This is the body of a small hollow-shaft stepper motor, and it must keep stator and rotor concentric across an air gap of only 0.06 mm. Measured from its front face, a 19 x 5 mm ball bearing sits from 1.5 to 6.5 mm, the windings need 31 mm diameter from 6.5 mm on, and the glued stator of 32 x 16 mm starts at 8.8 mm; a fork is fixed on the front, where its spigot of 18.96 mm diameter and 1.5 mm length enters the bearing's seat and stops the outer ring, and at 27.5 mm an end shield with a spigot 2 mm long closes the back and can pull with 250 N. A can of 41.5 mm bore slides over everything, and under it a flat cable of 8.8 x 2.2 mm, already fitted with its plug, runs from back to front; the yearly need is 240.

Concentricity decides the process: bearing seat and stator bore are both turned to H6 in one chucking, from 6061 bar, and the same stator bore also centres the end shield.

The bore steps from 19 mm in the 6 mm front wall to 31 mm for the windings and 32.1 mm for the stator, which stops on the small shoulder at 8.8 mm. The extra 0.1 mm is room for glue, so the stator can be centred from the bearing seats and not from its own outside.

Outside, 41.4 mm slides in the can. The cable lies in an open channel 12 mm wide, milled along the whole side, so it goes in sideways with its plug on. Its floor leaves 0.85 mm over the stator, which is thin but carries no thread.

Four M2.5 threads in the front wall hold the fork. Four M2 threads at the back take the shield's 250 N, 63 N each.

The part in FreeCAD (millimetres):

```python
"""Motor housing. Holds stator and front bearing; the flat cable lies in a channel in its side, under the cover."""

import math
import FreeCAD as App
import Part
from FreeCAD import Vector

BOND = 0.1
LEAD_IN = 0.3
PITCH = {2: 0.4, 2.5: 0.45, 3: 0.5, 4: 0.7, 5: 0.8}  # ISO 261
FORK_PCD = 26
MOTOR_D = 44
BEARING_D = 19
FRONT_WALL = 6
STATOR_D = 32
STATOR_AT = 8.8
COIL_ROOM_D = 31
STATOR_SEAT_D = STATOR_D + BOND
COVER_BORE = 41.5
COVER_PLAY = 0.1
HOUSING_D = COVER_BORE - COVER_PLAY
SHIELD_AT = 27.5
SHIELD_PCD = 36.5
SHIELD_ANGLE = 56
SHIELD_THREAD_L = 6
WAY_L = 12
WAY_W = 6
WAY_FLOOR = 16.9


def polar(r, angle, z=0):
    return Vector(r * math.cos(math.radians(angle)), r * math.sin(math.radians(angle)), z)


def tapped(size, depth):
    """A blind thread down from the origin, over a core hole that runs on to the drill's point."""
    core, drilled = (size - PITCH[size]) / 2, depth + 3 * PITCH[size]
    point = core * 0.36
    hole = Part.makeCylinder(size / 2, depth, Vector(0, 0, -depth))
    return hole.multiFuse([
        Part.makeCylinder(core, drilled - depth, Vector(0, 0, -drilled)),
        Part.makeCone(0, core, point, Vector(0, 0, -drilled - point)),
    ]).removeSplitter()


def cable_notch(floor):
    notch = Part.makeBox(WAY_L, MOTOR_D / 2, SHIELD_AT, Vector(-WAY_L / 2, floor, 0))
    return notch.makeFillet(WAY_W / 2, [e for e in notch.Edges if e.BoundBox.ZLength > SHIELD_AT / 2])


SHIELD_SCREW_AT = [polar(SHIELD_PCD / 2, half + way * SHIELD_ANGLE, SHIELD_AT) for half in (0, 180) for way in (-1, 1)]
# (radius, height) of the chamfered edges
LEAD_IN_AT = [(HOUSING_D / 2, 0), (HOUSING_D / 2, SHIELD_AT), (STATOR_SEAT_D / 2, SHIELD_AT),
              (BEARING_D / 2, FRONT_WALL), (BEARING_D / 2, 0)]


def has_lead_in(edge):
    return isinstance(edge.Curve, Part.Circle) and any(
        abs(edge.Curve.Radius - r) < 0.01 and abs(edge.Curve.Center.z - z) < 0.01 for r, z in LEAD_IN_AT)


thread, channel = tapped(2, SHIELD_THREAD_L), cable_notch(WAY_FLOOR)

housing = Part.makeCylinder(HOUSING_D / 2, SHIELD_AT)
for diameter, z in ((STATOR_SEAT_D, STATOR_AT), (COIL_ROOM_D, FRONT_WALL), (BEARING_D, 0)):
    housing = housing.cut(Part.makeCylinder(diameter / 2, SHIELD_AT - z, Vector(0, 0, z)))
housing = housing.removeSplitter()
housing = housing.makeChamfer(LEAD_IN, [e for e in housing.Edges if has_lead_in(e)])

housing = housing.cut(channel)
for i in range(4):
    housing = housing.cut(Part.makeCylinder(2.5 / 2, FRONT_WALL, polar(FORK_PCD / 2, 45 + i * 90)))
for at in SHIELD_SCREW_AT:
    housing = housing.cut(thread.translated(at))

result = housing.removeSplitter()
Part.show(result)
```
